- Small driving gear on the motor of a quadcopter rotor; it must turn the rotor at one sixth of motor speed.
- Datum: the motor's front face, z 0, shaft upward.
- Shaft: 2 mm, ending at z 7.4, with a straight knurl 0.012 mm over size from about z 3.1. The motor's boss reaches z 1.3.
- Partner: acetal gear of 66 teeth, module 0.4, 20 degrees, profile shift -0.3, on a centre distance of 15.44 mm. Its teeth stand from z 3.5 to 7.0.
- With the pinion already fitted, the motor goes up through a 6.3 mm hole.
- Load: 8 mN m at 30,000 rpm, with a film of grease.
- Quantity: 200,000 a year.

One sixth of 66 gives 11 teeth. So few teeth would be undercut at the root, so I shift the profile by +0.3, which matches the partner's -0.3 and removes most of the undercut. The tips then measure 5.4 mm across and pass the 6.3 mm hole with 0.4 mm a side.

The tooth force is 8 / 2.2 = 3.6 N. That is small, but every tooth meets the gear 30,000 times a minute. Brass carries the heat away, and its bore keeps its grip on the knurl where a plastic hub would creep. C360 also cuts freely, which matters at 200,000 a year. The blank is turned and bored from bar, then the teeth are hobbed on the bore so that they run true.

The 2 mm bore leaves 0.8 mm of metal under the teeth. A 0.3 mm lead-in starts it on the shaft. At 4.5 mm long it covers the partner's 3.5 mm face with some to spare at both ends.

CAD program (FreeCAD, mm):

```python
"""Pinion. Pressed on the motor's shaft, flush with its end. z = 0 is the pinion's lower end, 2.9 above the motor's front face."""

import math
import FreeCAD as App
import Part
from FreeCAD import Vector

MODULE = 0.4
PINION_TEETH = 11
SHIFT = 0.3
BACKLASH = 0.06
MOTOR_SHAFT_D = 2
PINION_H = 4.5
PINION_LEAD = 0.3


def polar(radius, degrees):
    return Vector(radius * math.cos(math.radians(degrees)), radius * math.sin(math.radians(degrees)), 0)


def teeth(count, shift):
    """An involute wheel of 20 degrees, with a gap on +x."""
    pitch_r, pressure = MODULE * count / 2, math.radians(20)
    base_r, root_r, tip_r = pitch_r * math.cos(pressure), pitch_r + MODULE * (shift - 1.25), pitch_r + MODULE * (shift + 1)
    thick = MODULE * (math.pi / 2 + 2 * shift * math.tan(pressure)) - BACKLASH
    involute = lambda a: math.tan(a) - a
    half = lambda r: math.degrees(thick / (2 * pitch_r) + involute(pressure) - involute(math.acos(min(base_r / r, 1))))
    start_r, pitch = max(root_r, base_r), 360 / count
    radii = (start_r, (start_r + tip_r) / 2, tip_r)

    def flank(middle, s):
        """One side of a tooth, from the root to the tip."""
        side = []
        if start_r > root_r:
            side.append(Part.LineSegment(polar(root_r, middle + s * half(start_r)), polar(start_r, middle + s * half(start_r))).toShape())
        side.append(Part.Arc(*[polar(r, middle + s * half(r)) for r in radii]).toShape())
        return side

    edges = []
    for k in range(count):
        middle = (k + 0.5) * pitch
        edges.append(Part.Arc(*[polar(root_r, k * pitch + s * (pitch / 2 - half(start_r))) for s in (-1, 0, 1)]).toShape())
        edges.extend(flank(middle, -1))
        edges.append(Part.Arc(*[polar(tip_r, middle + s * half(tip_r)) for s in (-1, 0, 1)]).toShape())
        edges.extend(reversed(flank(middle, 1)))
    return Part.Face(Part.Wire(edges))


pinion = teeth(PINION_TEETH, SHIFT).extrude(Vector(0, 0, PINION_H))
r = MOTOR_SHAFT_D / 2
lead = Part.makeCone(r + PINION_LEAD, r, PINION_LEAD)
bore = Part.makeCylinder(r, PINION_H - PINION_LEAD, Vector(0, 0, PINION_LEAD))
pinion = pinion.cut(lead.fuse(bore))

result = pinion
Part.show(result)
```
